The back of a bird cage has 49 upright wires, 2 mm thick and 13 mm apart, which run free for 510 mm between two rails. A parrot can push them apart with about 3 N. Level ties are to hold their spacing at 154, 264, 374 and 507 mm above the lower rail. Each tie spans two posts of 12 mm square tube whose inner faces are 636 mm apart; those faces are flat from 1.5 to 10.5 mm in front of the posts' rear face. The uprights lie directly behind that rear face. The ties get chewed and washed. Four to a cage makes 60,000 a year.

Without ties, 3 N in the middle of a 510 mm wire moves it about 13 mm, which doubles the gap. With the four ties the longest free run is 154 mm, and the same push in its middle moves the wire about 0.35 mm.

I use flat mild steel wire, 3 mm high and 2 mm thick. The flat side gives each of the 49 resistance welds a wider seat than round wire would. The tie lies between the posts with its back level with their rear face, so it touches every upright without bending any.

A butt end of 3 x 2 mm would be a poor weld to a post. The wire bender therefore turns both ends forward into feet about 10 mm long, which lie on the posts' flat inner faces. The bend's inside radius is 2 mm, one wire thickness. Overall length is 636 mm, and the panel is powder coated after welding.

CAD program (OpenSCAD, mm):

```openscad
// Rear cross wire: one tie. x runs along it, y up and z forward, from the middle of the wire, 1 mm in front of the posts' rear face.

$fn = 96;

TUBE = 12;
WIRE = 2;
CROSS_W = 3;
CROSS_FOOT = 9;                 // a cross wire's ends are bent onto the tubes
WIDTH = 660;
INNER_W = WIDTH - 2 * TUBE;
BEND_R = 1.5 * WIRE;            // at the wire's centre line
eps = 0.01;

// A rectangle from bottom to top, with its two lower corners rounded.
module round_bottom(width, bottom, top, r) {
    hull() {
        for (side = [-1, 1])
            translate([side * (width / 2 - r), bottom + r])
                circle(r = r);
        translate([-width / 2, bottom + r])
            square([width, top - bottom - r]);
    }
}

module inside() {
    round_bottom(INNER_W - 2 * WIRE, WIRE / 2, CROSS_FOOT + eps, BEND_R - WIRE / 2);
}

// A flat wire between two tubes, with a foot on each.
rotate([90, 0, 0])
    linear_extrude(height = CROSS_W, center = true)
        difference() {
            round_bottom(INNER_W, -WIRE / 2, CROSS_FOOT, BEND_R + WIRE / 2);
            inside();
        }
```
